Pilot air pushes a valve spool through this part, and a spring pushes both back. Positions run along the axis from the floor of the pilot cylinder.

- Cylinder: 12 mm bore in resin, 8.5 mm deep, ending at a flat aluminium face. The bore is straight for the first 6.5 mm, then widens to 12.7 mm to lead the seal in.
- A 4 mm hole in that face, about 10 mm long, leads to the spool.
- The spool's end lies at 18.25 mm at rest and moves 3.5 mm away, onto a soft stop. The spool is not attached.
- Pilot pressure 0.1 to 1.0 MPa on the floor side; the other side is vented.
- The spring returns the spool with 3.7 to 5.6 N, so friction must be low.
- The return must end softly on the cylinder floor, up to 200 times a minute.
- At high pressure the aluminium face must take over before the spool's soft stop is squeezed by more than 0.3 mm.
- Dry air, greased once. 50,000 a year.

Low friction, light weight and dry running point to acetal. It is turned from rod rather than moulded, so that no parting line crosses the seal groove.

The head is 11.7 mm in the 12 mm bore and carries a bought lip seal, 12 × 8 × 2 mm, in a groove 2.3 mm wide with an 8 mm root. A single lip drags less than a squeezed O-ring, which matters with only 3.7 N to bring it home.

A recess in the crown, 4 mm across and 1 mm deep, holds a 1.5 mm urethane cushion. The cushion stands 0.5 mm proud and meets the floor first. The piston therefore starts at 0.5 mm and is 17.75 mm long to reach the spool.

The head is 4.3 mm thick. After 3.5 mm of travel its face is 0.2 mm from the aluminium, so it lands there before the far stop is over-squeezed. The seal's lip faces the floor and is then 5.5 mm from it, still 1 mm inside the straight bore.

The stem is 3.5 mm, loose in its 4 mm hole. At 1.0 MPa it carries at most 113 N / 9.6 mm² = 12 MPa.

CAD program (FreeCAD, mm):

```python
"""Piston. z = 0 is the crown, 0.5 mm from the cylinder floor at rest; z runs toward the spool.

BODY_X0, SPOOL_X and PISTON_X run the same way, but from the spool's middle at half stroke. BODY_X0 is the aluminium face.
"""

import FreeCAD as App
import Part
from FreeCAD import Vector

BODY_X0 = -30
STROKE = 3.5
SPOOL_L = 37
EDGE = 0.3
PISTON_BORE, PISTON_DEPTH, PISTON_D, PISTON_RIM, STEM_D = 12, 8.5, 11.7, 1, 3.5
CUP_ROOT = 8
CUP_GROOVE = 2.3
CUSHION_D, CUSHION_T, CUSHION_SEAT = 4, 1.5, 1
SPOOL_X = -STROKE / 2
PISTON_X = BODY_X0 - PISTON_DEPTH + CUSHION_T - CUSHION_SEAT
PISTON_L = SPOOL_X - SPOOL_L / 2 - PISTON_X


def tube(outer, inner, z0, z1):
    base = Vector(0, 0, z0)
    return Part.makeCylinder(outer / 2, z1 - z0, base).cut(
        Part.makeCylinder(inner / 2, z1 - z0, base)
    )


head = 2 * PISTON_RIM + CUP_GROOVE
piston = Part.makeCylinder(PISTON_D / 2, head)
piston = piston.makeChamfer(EDGE, [e for e in piston.Edges if e.CenterOfMass.z < EDGE])
piston = piston.cut(tube(PISTON_BORE, CUP_ROOT, PISTON_RIM, head - PISTON_RIM))
piston = piston.fuse(Part.makeCylinder(STEM_D / 2, PISTON_L)).removeSplitter()
piston = piston.cut(Part.makeCylinder(CUSHION_D / 2, CUSHION_SEAT))

result = piston.removeSplitter()
Part.show(result)
```
